- Holds three live charging strips at the tail of an outdoor robot, facing a dock's sprung contacts.
- Datum: midway between two support brackets, on their end faces, level with the middle strip; x sideways, y outward, z up.
- Brackets: M4 threads at (±40, 0) and (±40, −20) in x and z.
- Strips: copper, 56 × 10 × 5, with corners of radius 2, at z = −17, 0 and 17. Each has M3 threads at x = ±18 and a terminal post, 10 long, on its back at x = 0.
- The robot's skin lies at y = 24 in the middle and falls to 22.2 at x = ±54, with an opening 110 × 62, centred.
- Behind, a cover screws on with M3 at (±31.5, ±25.5) and must close over posts and leads.
- 48 V, 5 A, switched on only while the pilot, one of the three strips, meets the dock; rain.
- 100 a year.

It has to insulate in the wet and hold threads, so I mill it from acetal plate, which takes up hardly any water. A hundred a year don't need a mould.

The block is 108 × 60 × 24 mm and ends flush with the skin in the middle; at its two ends it stands 1.8 mm proud, as the skin falls away there. Each strip lies in its own pocket, 6 mm deep, so the copper is 1 mm below the face and a flat object can't bridge two strips. Ribs of 6.4 mm stand between them.

From the back, a recess of 60 × 48 mm and 13 mm deep makes room for posts and terminals. The 5 mm web left between recess and pockets carries the strips: M3 screws go through it from behind, and a 9 mm hole lets each post stand on its strip, metal on metal.

The four M4 screws to the brackets are sunk 16 mm, which puts their heads well out of the dock's reach.

The model, in CadQuery:

```python
"""Charging block. The brief's datum lies at (0, 350, 196) here; the axes point the same way."""

import cadquery as cq

BRACKET_X = 40
BRACKET_END = 350
CHARGER_SCREWS = (176, 196)
CHARGER_HALF, CHARGER_Z, CHARGER_FACE, STRIP, STRIP_PITCH, STRIP_STUD = 54, (166, 226), 374, (56, 10, 5), 17, 18
TERMINAL_SCREWS = (31.5, 25.5)
PITCH = {2.5: 0.45, 3: 0.5, 4: 0.7, 5: 0.8, 6: 1, 8: 1.25, 12: 1.5, 16: 1.5}
CLEAR = {2.5: 2.9, 3: 3.4, 4: 4.5, 5: 5.5, 6: 6.6, 8: 9}
HEAD = {2.5: 4.5, 3: 5.5, 4: 7, 5: 8.5, 6: 10, 8: 13}
BOTH = (-1, 1)


def corners(x, y, middle=(0, 0)):
    return [(middle[0] + i * x, middle[1] + j * y) for i in BOTH for j in BOTH]


def across(y, z=0):
    """The plane at y, drawn in x and z; it faces -y."""
    return cq.Workplane("XZ", origin=(0, y, z))


def rods(d, points, y, length):
    return across(y).pushPoints(points).circle(d / 2).extrude(length)


def tapped(body, m, points, y, depth):
    """Blind threads, with the tap drill running on below them."""
    return body.cut(rods(m, points, y, -depth)).cut(rods(m - PITCH[m], points, y, -(depth + 2 * PITCH[m])))


MIDDLE_Z = sum(CHARGER_Z) / 2
STRIP_ZS = [MIDDLE_Z + k * STRIP_PITCH for k in (-1, 0, 1)]
STRIP_Y = CHARGER_FACE - 1 - STRIP[2]

insulator = (
    across(CHARGER_FACE, MIDDLE_Z)
    .rect(2 * CHARGER_HALF, CHARGER_Z[1] - CHARGER_Z[0])
    .extrude(CHARGER_FACE - BRACKET_END)
    .edges("|Y")
    .fillet(5)
)

charger_screws = [(side * BRACKET_X, z) for side in BOTH for z in CHARGER_SCREWS]
insulator = insulator.cut(rods(CLEAR[4], charger_screws, CHARGER_FACE, 30))
insulator = insulator.cut(rods(HEAD[4] + 1, charger_screws, CHARGER_FACE, 16))

cavity = (
    across(BRACKET_END, MIDDLE_Z)
    .rect(60, 48)
    .extrude(BRACKET_END - STRIP_Y + 5)
    .edges("|Y")
    .fillet(4)
)
insulator = insulator.cut(cavity)

for z in STRIP_ZS:
    strip = (
        across(STRIP_Y, z)
        .rect(STRIP[0] + 0.6, STRIP[1] + 0.6)
        .extrude(STRIP_Y - CHARGER_FACE)
        .edges("|Y")
        .fillet(2)
    )
    insulator = (
        insulator.cut(strip)
        .cut(rods(CLEAR[3], [(side * STRIP_STUD, z) for side in BOTH], STRIP_Y, 5))
        .cut(rods(9, [(0, z)], STRIP_Y, 5))
    )

insulator = tapped(insulator, 3, corners(*TERMINAL_SCREWS, (0, MIDDLE_Z)), BRACKET_END, 8)

result = insulator
```
